To set a manipulator's tool upright, the lower of two arm pivots must shift about 5 mm fore and aft; this part carries that pivot outside the fork. It hangs on the upper 35 mm pin and holds the lower 35 mm pin, 300 mm below. Two opposed M12 screws meet its edges 345 mm below the upper pin, 12.5 mm out from the fork's face, from blocks whose inner faces stand 50 mm each side of the centre line. The lower pin pushes sideways with about 17 kN, and up to 14 kN along the part when the arm is lowest. Each machine has one on either side, which makes 200 a year.

Between the upper pin and the screws this is a beam, loaded 45 mm from its lower support. The screw takes 17 x 300 / 345 = 14.8 kN, and the moment at the lower pin is 0.67 kN m.

A straight bar 60 mm wide and 20 mm thick is enough. Across the 35 mm hole, bending gives 69 MPa and the lengthwise force about 28 more, low for S355. The width leaves 20 mm to each block, so the bar can shift freely, and the thickness keeps the screws' tips just inside its edge.

It is laser-cut, then both pin holes are bored, since their 300 mm spacing has to match that of the pins at the arms' far end for the linkage to stay parallel. The bar ends 23 mm below the screws, so their tips press on a full edge, and 18.5 mm of steel remains above the upper pin.

CAD program (CadQuery, mm):

```python
"""Levelling bar."""

import cadquery as cq

LEVEL_T = 20
ARM_GAP = 300
PIN_D = 35


result = (
    cq.Workplane("XY")
    .moveTo(0, (36 - 368) / 2)
    .rect(60, 36 + 368)
    .extrude(LEVEL_T)
    .edges("|Z")
    .fillet(3)
    .faces(">Z")
    .workplane(origin=(0, 0, 0))
    .pushPoints([(0, 0), (0, -ARM_GAP)])
    .hole(PIN_D)
)
```
